- Chassis of a slide-in server power supply; carries everything, and a 100 N pull on its handle. 200,000 a year.
- Datum: x inward from the plug end, y from the latch side, z from the underside.
- Body 185 x 73.5, lid top z 39; the handle's mounting may stand 10 out.
- Fan 40 x 40 x 28 on y 51.5, z 20; 4 mm screws, 32 square.
- Handle arms 36.2 apart about the fan axis; 2 mm pivots, x -4, z 20.
- Inlet body 20 x 27.4 at y 19.2, z 21, lowered in.
- Cord tie: slot 7 wide at y 18.2, through the bend below the inlet.
- Latch strip inside the wall, z 12.4–27.5, and out through the panel: 3.9 eyes at x/z 49.2/21.6, 64.5/18.7; teeth x 7–16.6, z 12.4 and 24.6; swings to y 5.9.
- Lid: toes slide 4 under edges at x 86.1, 171.6; M3 screw at x/y 5/4.3.
- Standoffs (hole 4.2) at x/y 35/7.75, 35/65.75, 168/19, 179.5/65.75, 105/41.3; earth post (5.4) 23.5/12; 3 mm lamp y/z 5/5.3.
- Card edge leaves at z 7–8.6.

Everything hangs on this piece, so it is one pressing: 0.8 galvanised steel from a progressive die, with floor, two walls and the plug-end panel.

The fan needs the full 40 mm, so the floor is cut away beneath it. The panel's bent tabs are fixed to the walls by four drawn collars, flared into countersunk eyes. Two more collars hold the latch strip. This needs no loose rivets.

The handle's ears are lanced out of the fan opening. Their roots are 18 long and lead the 100 N toward the fan screws; the panel is estimated at 140 MPa of about 250, to be tested.

The inlet's window is open at the top so that the inlet can be lowered in. At the other end a sill only 4.5 high lets the card edge pass above it.

Lips 2.6 wide along the walls carry the lid, and gaps in them admit its toes. A drawn collar gives the lid screw 1.8 of thread, where plain sheet would give 0.8.

The part in CadQuery (millimetres):

```python
"""Base."""

import math

import cadquery as cq

L, W, H = 185, 73.5, 39
T, R = 0.8, 0.7                      # sheet, inside bend radius
BEND = T + R
SEAM = T + 0.1                       # walls and cover begin behind the end panel
WALL_H = H - T
LIP, FAN_LIP = 2.6, 1.6              # the cover lies on the walls' lips
LIP_GAP = (54.5, 75.7)
HOOKS = (86.1, 171.6)                # the cover's toes slide under the lips that end here
TAB = 4
TOE = 4
PLAY = 0.3                           # between pieces that bends place
SCREW = (5, 4.3)                     # cover screw
SCREW_LAND = 8.5
COLLAR_D, TAP_H = 3, 1               # drawn collars serve as rivets and as the screw's nut
EYE_D, CORNER_EYE_D = 3.9, COLLAR_D + T + 2 * PLAY   # bends place the corner eyes
EYE_FLARE = 0.4
CORNER_X, CORNER_Z = 5, (7.6, 31.6)
CORNER_TAB = 9
SILL_H, SILL_GAP = 4.5, 22           # sill under the card edge
RETAINER_Y = 18.2
FAN = 40
FAN_L = 28
FAN_HOLES = 32
FAN_Y, FAN_Z = 51.5, 20
FAN_SEAT = 30.2
GUARD_R, HUB_R, SPOKE_W, GUARD_GAP = 18.3, 10.2, 1.6, 24
SPOKE = ((13.5, 13), (3, 9))
PIVOT_X, PIVOT_D, EYE_R = -4, 2, 3
EAR_OUT, EAR_ROOT = 18.1, 18         # long roots carry the pull to the fan screws
INLET_Y, INLET_Z = 19.2, 21
INLET_BODY = (20, 27.4)
LAMP = (5, 5.3)
EARTH = (23.5, 12)
POST_D = 5.4
LATCH_Z = (12.4, 27.5)
LATCH_RIVETS = ((49.2, 21.6), (64.5, 18.7))
LATCH_STOP = 5.9
TOOTH_X = (7, 16.6)
TOOTH_Z = (12.4, 24.6)
MOUNTS = ((35, 7.75), (35, 65.75), (168, 19), (179.5, 65.75), (105, 41.3))
TAB_GAP = 0.05


def side(y):
    """Workplane across y with x and z as its axes; its normal is -y."""
    return cq.Workplane("XZ", origin=(0, y, 0))


def level(z):
    """Horizontal workplane at height z."""
    return cq.Workplane("XY", origin=(0, 0, z))


def block(xs, ys, zs):
    return cq.Workplane("XY", origin=(xs[0], ys[0], zs[0])).box(
        xs[1] - xs[0], ys[1] - ys[0], zs[1] - zs[0], centered=False)


def folded(plane, corner, ends, width):
    """Sheet with one square bend, extruded along the plane's normal.

    The centre line runs from the corner to ends[0] along x and to ends[1] along y.
    """
    x1, y1 = ends
    i, j = math.copysign(1, x1 - corner[0]), math.copysign(1, y1 - corner[1])
    x, y = corner[0] - i * T / 2, corner[1] - j * T / 2      # outer corner
    return (
        plane.moveTo(x1, y)
        .lineTo(x + i * BEND, y)
        .tangentArcPoint((x, y + j * BEND), relative=False)
        .lineTo(x, y1)
        .lineTo(x + i * T, y1)
        .lineTo(x + i * T, y + j * BEND)
        .tangentArcPoint((x + i * BEND, y + j * T), relative=False)
        .lineTo(x1, y + j * T)
        .close()
        .extrude(width)
    )


def turned(*profile):
    """Solid of revolution about z, from (radius, z) corners."""
    return cq.Workplane("XZ").polyline(profile).close().revolve(360, (0, 0, 0), (0, 1, 0)).val()


def collar(eye_d=EYE_D):
    """Drawn collar, swelled and flared into a countersunk eye."""
    a, b, c, wall = COLLAR_D / 2, (COLLAR_D + T) / 2, eye_d / 2 + EYE_FLARE, T / 2
    neck = eye_d / 2 - TAB_GAP
    return turned((a, 0), (b, 0), (neck, T - c + neck), (c, T), (c - wall, T), (neck - wall, T - c + neck))


def inward(x, y, z):
    """Place on the inner face of a side wall, z pointing into the case."""
    return cq.Location((x, y, z), (-90 if y < W / 2 else 90, 0, 0))


def wall_collars():
    return ([(inward(CORNER_X, y, z), CORNER_EYE_D) for y in (T, W - T) for z in CORNER_Z]
            + [(inward(x, T, z), EYE_D) for x, z in LATCH_RIVETS])


def eye(d):
    """Countersunk hole that a collar is flared into."""
    return turned((0, 0), (d / 2, 0), (d / 2, T - EYE_FLARE), (d / 2 + EYE_FLARE, T), (0, T))


m, tab = T / 2, T + TAB_GAP
post = INLET_Y - INLET_BODY[0] / 2 - 0.1, INLET_Y + INLET_BODY[0] / 2 + 0.1
edge = tab + BEND
fan_side = FAN_Y - FAN / 2 - PLAY
ear_bend = EAR_OUT + R

# channel with lips
base = (
    cq.Workplane("YZ", origin=(SEAM, 0, 0))
    .rect(W, WALL_H, centered=False)
    .extrude(L - SEAM)
    .edges("|X").fillet(BEND)
    .faces("<X or >X").shell(-T)
    .cut(block((0, L + 1), (LIP, W - LIP), (WALL_H - BEND, H)))
)
for x in HOOKS:
    base = base.cut(block((x, x + TAB + TOE + 2 * PLAY), (0, W), (WALL_H - BEND - 0.3, WALL_H)))
base = (
    base.cut(block(LIP_GAP, (0, LIP), (WALL_H - BEND - 0.3, WALL_H)))
    .cut(block((0, FAN_SEAT), (W - LIP, W - FAN_LIP), (WALL_H - T, WALL_H)))
    .union(block((SEAM, SCREW_LAND), (LIP, SCREW[1] + 3.5), (WALL_H - T, WALL_H)))
)

# floor: cut back for the end bends, open under the fan
base = (
    base.cut(block((0, BEND + 0.4), (BEND + 0.05, W - BEND - 0.05), (0, T)))
    .cut(block((L - BEND - 0.4, L), (BEND + 0.05, W - BEND - 0.05), (0, T)))
    .cut(block((0, T + FAN_L + 0.4), (fan_side, W - BEND - 0.05), (0, T)))
    .union(folded(side(fan_side), (m, m), (BEND + 1, BEND + 1), fan_side - edge))
)
for y in ((W - SILL_GAP) / 2, W - edge):
    base = base.union(folded(side(y), (L - m, m), (L - BEND - 1, SILL_H), (W - SILL_GAP) / 2 - edge))

# end panel with the fan guard
fan = cq.Workplane("YZ", origin=(0, FAN_Y, FAN_Z))
panel = (
    block((0, T), (edge, W - edge), (BEND + 0.5, H))
    .union(block((0, T), (fan_side + 1, W - edge), (0.3, H)))
    .cut(block((0, T), post, (INLET_Z - INLET_BODY[1] / 2, H)))
    .cut(block((0, T), (0, LATCH_STOP), (LATCH_Z[0] - 0.8, LATCH_Z[1] + 0.5)))
    .cut(fan.circle(GUARD_R).extrude(T))
    .cut(fan.rect(2 * ear_bend, EAR_ROOT + 2).extrude(T))
    .cut(fan.moveTo(0, FAN / 2).rect(GUARD_GAP, FAN).extrude(T))
    .union(fan.circle(HUB_R).extrude(T))
)
(u0, v0), (u1, v1) = SPOKE
spoke = (
    fan.moveTo((u0 + u1) / 2, (v0 + v1) / 2)
    .slot2D(math.hypot(u1 - u0, v1 - v0) + SPOKE_W, SPOKE_W, math.degrees(math.atan2(v1 - v0, u1 - u0)))
    .extrude(T)
)
for turn in range(0, 360, 90):
    panel = panel.union(spoke.rotate((0, FAN_Y, FAN_Z), (1, FAN_Y, FAN_Z), turn))
panel = (
    panel.cut(fan.rarray(FAN_HOLES, FAN_HOLES, 2, 2).circle(2.1).extrude(T))
    .cut(cq.Workplane("YZ").moveTo(*LAMP).circle(1.55).extrude(T))
)
base = base.union(panel).cut(block((0, BEND + 1), (RETAINER_Y - 3.5, RETAINER_Y + 3.5), (0, 3.4)))

# handle ears, lanced from the fan opening
y = FAN_Y - EAR_OUT + m
lug = (
    side(y + m)
    .polyline([(-R, FAN_Z - EAR_ROOT / 2), (-R, FAN_Z + EAR_ROOT / 2),
               (-R - 0.8, FAN_Z + EAR_ROOT / 2), (PIVOT_X - 2, FAN_Z + 1.9),
               (PIVOT_X - 2, FAN_Z - 1.9), (-R - 0.8, FAN_Z - EAR_ROOT / 2)])
    .close()
    .extrude(T)
    .union(side(y + m).moveTo(PIVOT_X, FAN_Z).circle(EYE_R).extrude(T))
    .cut(side(y + m).moveTo(PIVOT_X, FAN_Z).circle(PIVOT_D / 2 + 0.05).extrude(T))
)
ear = folded(level(FAN_Z - EAR_ROOT / 2), (m, y), (-R - 0.1, y - 1.5), EAR_ROOT).union(lug)
base = base.union(ear).union(ear.mirror("XZ", (0, FAN_Y, 0)))

# corner tabs of the panel, staked to the walls
for y, s, z0, z1 in ((tab + m, 1, 2.4, LATCH_Z[0] - 0.8), (tab + m, 1, LATCH_Z[1] + 0.5, 36), (W - tab - m, -1, 2.4, 36)):
    base = base.union(folded(level(z0), (m, y), (CORNER_TAB, y + s * 1.3), z1 - z0))
for y in (tab, W - tab):
    for z in CORNER_Z:
        base = base.cut(eye(CORNER_EYE_D).moved(inward(CORNER_X, y, z)))
bore = cq.Workplane("XY").circle(COLLAR_D / 2).extrude(-T).val()
for place, eye_d in wall_collars():
    base = base.cut(bore.moved(place)).union(collar(eye_d).moved(place))

# slots for the latch's teeth
base = base.cut(
    side(T)
    .pushPoints([(sum(TOOTH_X) / 2, z + s * 0.5) for z, s in zip(TOOTH_Z, (1, -1))])
    .rect(TOOTH_X[1] - TOOTH_X[0] + 1.4, 2.4)
    .extrude(T)
    .edges("|Y").fillet(0.4)
)

# M3 collar for the cover screw; holes for standoffs and earth post
base = (
    base.union(level(WALL_H).moveTo(*SCREW).circle((COLLAR_D + T) / 2).extrude(-T - TAP_H))
    .cut(level(WALL_H).moveTo(*SCREW).circle(COLLAR_D / 2).extrude(-T - TAP_H))
    .cut(level(0).pushPoints(MOUNTS).circle(2.1).extrude(T))
    .cut(level(0).moveTo(*EARTH).circle(POST_D / 2).extrude(T))
)

result = base
```
